Last wheel of a toy's speed governor: it knocks a small anchor to and fro, and so keeps the spring from running down at once. Heights are in mm along its own axis.

- Bearings: 1.1 holes in plates at −2.7 to −1.8 and at 3.7 to 4.6, countersunk inside. Nothing lies beyond the lower plate.
- Driven by a wheel of 18 teeth, module 0.3, with a profile shift of −0.3 and its teeth thinned by 0.1 for backlash, at −0.55 to 0.25, with its axis 3.84 away. It must turn 2.25 times as fast as that wheel.
- The anchor's axis is 3.4 away. The anchor fills 0.7 to 3.4. Its two noses stand 1.9 from its axis toward this wheel, 1.3 to either side, with faces at about 45° to the path of this wheel's teeth: the one that a tooth meets first lies square to the line between the axes, the other along it.
- Turned backward, the wheel must lock on the anchor.
- It runs anticlockwise, seen from above, at about 1,150 rpm with up to 0.26 N mm, greased.
- 100,000 a year.

The ratio sets a pinion of 18/2.25 = 8 teeth. I mould it in one piece of acetal with the star and the spindle, since a pressed joint this small would be hard to keep true.

The star has six teeth on a radius of 2.3 mm. The anchor's noses lie √(1.5² + 1.3²) = 1.98 mm from the wheel's axis, so each tooth reaches 0.3 mm past them, enough to catch and throw the anchor. The front of a tooth slopes away to clear the faces, and its back is nearly radial, so in reverse it butts on the anchor and locks. The star is 1.4 mm thick and overlaps the anchor by 1.2 mm.

The spindle is 1.7 mm across with 1 mm journals. The upper one is pointed, to find its countersunk hole when the case is closed. The lower one runs 0.6 mm past its plate as a tapered spigot, which takes the gate where nothing rubs.

CAD program (FreeCAD, mm):

```python
"""Escape wheel. The backs of its teeth are radial: turned backward it butts on the pallet, which holds the train still in winding."""

import FreeCAD as App
import Part
from FreeCAD import Vector
from math import acos, cos, degrees, pi, radians, sin, tan

PLAY = 0.1
LEAD_IN = 0.2
CASE_WALL = 0.9
PARTITION_FROM = -2.7
PARTITION_TO = -1.8
GEAR_FLOOR = 3.7
MODULE, PRESSURE_ANGLE, PINION_TEETH, SHIFT, DEDENDUM = 0.3, 20, 8, 0.3, 1.35
TRAIN_ANGLES = (195, 173, 80)  # from each axis to the next
STAFF_D = 1.7
JOURNAL_D = 1
JOURNAL_POINT = 0.3
SECOND_WHEEL_Z = -0.55
STAR_Z = 0.5
SPIGOT_L = 0.6
STAR_TEETH, STAR_R, STAR_ROOT_R, STAR_W = 6, 2.3, 1.15, 1.4
STAR_TIP, STAR_BACK, STAR_FRONT = 5, 6, 26  # degrees from a tooth's leading corner
PALLET_ANGLE = 9


def polar(r, angle, z):
    return Vector(r * cos(radians(angle)), r * sin(radians(angle)), z)


SHAFT_END = GEAR_FLOOR + CASE_WALL


def spread(a, b, count):
    return [a + (b - a) * k / (count - 1) for k in range(count)]


def rod(start, end, d):
    return Part.makeCylinder(d / 2, end - start, Vector(0, 0, start))


def pin(start, end, d, lead):
    """A peg or journal with a lead-in at its end."""
    plain = rod(start, end, d)
    return plain.makeChamfer(lead, [e for e in plain.Edges if abs(e.CenterOfMass.z - end) < 1e-6])


def half_tooth(count, shift, r):
    """Half the angle, in radians, that an involute tooth takes up at radius r."""
    pressure = radians(PRESSURE_ANGLE)
    there = acos(min(MODULE * count / 2 * cos(pressure) / r, 1))
    return (pi / 2 + 2 * shift * tan(pressure)) / count + tan(pressure) - pressure - tan(there) + there


def gear(count, z, turn=0):
    """The outline of involute teeth, radial below the base circle; pinions are shifted out."""
    pitch_r = MODULE * count / 2
    base_r, tip_r = pitch_r * cos(radians(PRESSURE_ANGLE)), pitch_r + MODULE * (1 + SHIFT)
    radii = [pitch_r - MODULE * (DEDENDUM - SHIFT), *spread(base_r, tip_r, 3)]
    halves = [degrees(half_tooth(count, SHIFT, r)) for r in radii]
    edges = []
    for k in range(count):
        rising, falling, following = (
            [polar(r, turn + 360 * n / count + side * half, z) for r, half in zip(radii, halves)]
            for n, side in ((k, -1), (k, 1), (k + 1, -1))
        )
        edges += [
            Part.LineSegment(rising[0], rising[1]).toShape(),
            Part.Arc(rising[1], rising[2], rising[3]).toShape(),
            Part.LineSegment(rising[3], falling[3]).toShape(),
            Part.Arc(falling[3], falling[2], falling[1]).toShape(),
            Part.LineSegment(falling[1], falling[0]).toShape(),
            Part.LineSegment(falling[0], following[0]).toShape(),
        ]
    return Part.Face(Part.Wire(edges))


def facing(angle, count):
    """The turn at which a gear shows a gap toward angle."""
    return angle + 180 / count


STAFF_FROM, STAFF_TO = PARTITION_TO + PLAY, GEAR_FLOOR - PLAY


def staff():
    """The spindle that is moulded with each small wheel; its point finds the bearing as the gear case comes down."""
    return [
        rod(STAFF_FROM, STAFF_TO, STAFF_D),
        rod(PARTITION_FROM, STAFF_FROM, JOURNAL_D),
        pin(STAFF_TO, SHAFT_END + LEAD_IN, JOURNAL_D, JOURNAL_POINT),
    ]


def spigot(face, way):
    """A journal's tapered end, which takes the gate outside the case's face."""
    return Part.makeCone(JOURNAL_D / 2, JOURNAL_D / 2 - LEAD_IN, SPIGOT_L, Vector(0, 0, face), Vector(0, 0, way))


pinion = gear(PINION_TEETH, SECOND_WHEEL_Z - PLAY, facing(TRAIN_ANGLES[2] + 180, PINION_TEETH))
pinion = pinion.extrude(Vector(0, 0, STAR_Z - SECOND_WHEEL_Z + PLAY))

corners = ((STAR_ROOT_R, -STAR_BACK), (STAR_R, -STAR_TIP), (STAR_R, 0), (STAR_ROOT_R, STAR_FRONT))
points = [polar(r, PALLET_ANGLE + 360 * k / STAR_TEETH + a, STAR_Z) for k in range(STAR_TEETH) for r, a in corners]
star = Part.Face(Part.makePolygon(points + points[:1])).extrude(Vector(0, 0, STAR_W))
star = star.fuse(rod(STAR_Z, STAR_Z + STAR_W, 2 * STAR_ROOT_R)).removeSplitter()

result = star.multiFuse([*staff(), spigot(PARTITION_FROM, -1), pinion]).removeSplitter()
Part.show(result)
```
